Design the link that pulls a folding arm joint shut. At one end it turns on a 4 mm crank pin in a hand lever; at the other it catches behind a 6.4 mm round. Their centres are 68.7 mm apart when the link just touches. Turning the round, an eccentric, then stretches the link by 0.4 mm, and the joint needs about 1,400 N from that.

Take the line between the centres as datum. The link runs in slots 5.6 mm wide. The lever's web lies 9 mm above the line at the pin and 11.3 mm above it at the catch; the lever's slot ends 80 mm from the pin. The sleeve's floor is 3 mm below the line just beyond the catch. As the lever closes, its slot must find its way over the link. Dry outdoor use, opened by hand for each trip. 240 a year.

A straight steel bar of this section is far too stiff: 24 mm² × 200 GPa / 70 mm is 69 kN/mm, so 0.4 mm would mean 27 kN. The link therefore has to be a spring.

I bow the shank to one side of the pull. It is 5 by 5 mm and runs 4 to 9 mm above the line, under the lever's web. Bending then gives most of the stretch, at about 3.5 kN/mm, and 0.4 mm yields 1,400 N. Stress in the straight shank is 58 MPa of tension plus 459 MPa of bending, about 520 MPa; I allow 650 MPa for the curved ends.

That calls for 420 stainless, hardened and tempered to HRC 46. Eye and outline are milled in one set-up, which holds the length between them, and the piece is then faced to 5 mm.

The tooth is 6 mm thick and reaches 2.4 mm past the line. Chamfers of 1 mm along the back guide the lever's slot over it.

The part in FreeCAD (millimetres):

```python
"""Latch hook. A bowed spring of 3.5 kN/mm: stretched by 0.4 it pulls 1.4 kN at 650 MPa, and keeps the joint shut up to 33 N m. Its chamfered back guides the lever."""

import math
import FreeCAD as App
import Part
from FreeCAD import Vector

GUIDE = 1
PIN_D = 4
CRANK = 7
PAST_CENTRE = 6
CATCH_AT = (62, -1)
CATCH_D = 6.4
CATCH_THROW = 0.65
CATCH_TOUCH = -120
LEVER_LEN = 97
LEVER_TAIL = 4
HOOK_T, HOOK_BACK, HOOK_SHANK, HOOK_BOW, HOOK_TOOTH, HOOK_TOUCH = 5, 9, 5, 15, (6, 2.4), 0.01
CRANK_AT = (-CRANK * math.cos(math.radians(PAST_CENTRE)), CRANK * math.sin(math.radians(PAST_CENTRE)))
ECCENTRIC = (CATCH_THROW * math.cos(math.radians(CATCH_TOUCH)), CATCH_THROW * math.sin(math.radians(CATCH_TOUCH)))
HOOK_LINE = tuple(at + off - crank for at, off, crank in zip(CATCH_AT, ECCENTRIC, CRANK_AT))


def prism(points, along):
    """A solid from the polygon through points, extruded along a vector."""
    return Part.Face(Part.makePolygon(points + points[:1])).extrude(along)


def turn(angle, x, y=0):
    c, s = math.cos(math.radians(angle)), math.sin(math.radians(angle))
    return x * c - y * s, x * s + y * c


def hook_blank():
    """The hook's plate, through corners (x, y) or (x, y, radius), with its eye."""
    face, eye = math.hypot(*HOOK_LINE) + CATCH_D / 2 - HOOK_TOUCH, LEVER_TAIL - 0.1
    nose, tip, shank = face + HOOK_TOOTH[0], -HOOK_TOOTH[1], HOOK_BACK - HOOK_SHANK
    corners = [turn(-60, eye), (HOOK_BOW + 1, shank, 12), (face, shank, CATCH_D / 2), (face, tip, 0.5), (nose, tip, 2), (nose, HOOK_BACK, 6), (HOOK_BOW - 3, HOOK_BACK, 12), turn(115, eye)]
    blank = prism([Vector(c[0], c[1], -half) for c in corners], Vector(0, 0, HOOK_T))
    for x, y, radius in (c for c in corners if len(c) > 2):
        corner = [e for e in blank.Edges if e.CenterOfMass.isEqual(Vector(x, y, 0), 0.001)]
        blank = blank.makeFillet(radius, corner)
    return blank.fuse(Part.makeCylinder(eye, HOOK_T, Vector(0, 0, -half))).removeSplitter()


half = HOOK_T / 2
part = hook_blank()
for s in (-1, 1):
    part = part.cut(prism([Vector(0, HOOK_BACK - GUIDE, s * half), Vector(0, HOOK_BACK, s * half), Vector(0, HOOK_BACK, s * (half - GUIDE))], Vector(LEVER_LEN, 0, 0)))
part = part.cut(Part.makeCylinder((PIN_D + 0.1) / 2, 2 * HOOK_T, Vector(0, 0, -HOOK_T)))

result = part.removeSplitter()
Part.show(result)
```
